The plastic root of a robot's swimming fin is clamped against a servo horn by four M2.5 button-head screws, and this part goes between the heads and the plastic; 20 a year. From the horn's axis, the screws stand on a 14 mm circle at 45°, each tightened to about 500 N. The horn's own centre screw, with a 5.5 mm head, must go in and out past this part. A film covers the fin in a plane 8 mm above the axis, and the fin's blade begins 11 mm outboard of it. The screws are 10 mm long and pass 4 mm of plastic before the horn's 4 mm of thread. Fresh pool water; the joint turns with the fin and carries 1.27 N m at stall.

Button heads 4.7 mm across, set straight on the plastic, would press with 500 / 11.6 = 43 MPa, and it would creep until the clamp was loose. A plate 21 mm across spreads 2000 N over about 266 mm², or 7.5 MPa.

Its edge stays 0.5 mm short of the blade. The top is cut to a flat 7.7 mm above the axis, 0.3 mm under the film. A 6.2 mm hole in the middle lets the centre screw through, so the fin comes off without undoing the clamp. The four holes are a close 2.7 mm.

At 2 mm thick, with 4 mm of plastic, it leaves the 10 mm screws exactly the horn's 4 mm of thread. It is a flat outline, so I laser-cut it from 5052 sheet, which stands up well to water, then tumble and anodise it.

The part in CadQuery (millimetres):

```python
"""Root plate. Spreads the four screws' grip over the spar's root; its flat lies under the film."""

import math
import cadquery as cq

SIDES = (-1, 1)  # left, right
PLAY = 0.3
ARM_PCD = 14
ARM_HOLES = [(a * ARM_PCD / 2 * math.cos(math.radians(45)), b * ARM_PCD / 2 * math.sin(math.radians(45))) for a in SIDES for b in SIDES]
PLATE_D, PLATE_T, CLOSE_D, ARM_SCREW_ROOM_D = 21, 2, 2.7, 6.2  # the plate that clamps the root to the horn
FILM_Z = 8
PLATE_FLAT = FILM_Z - PLAY
FLAT_HALF = math.sqrt((PLATE_D / 2) ** 2 - PLATE_FLAT**2)

plate = (
    cq.Workplane("XY")
    .moveTo(-FLAT_HALF, PLATE_FLAT)
    .threePointArc((0, -PLATE_D / 2), (FLAT_HALF, PLATE_FLAT))
    .close()
    .extrude(PLATE_T)
    .faces(">Z")
    .workplane(origin=(0, 0, 0))
    .hole(ARM_SCREW_ROOM_D)
    .pushPoints(ARM_HOLES)
    .hole(CLOSE_D)
)

result = plate
```
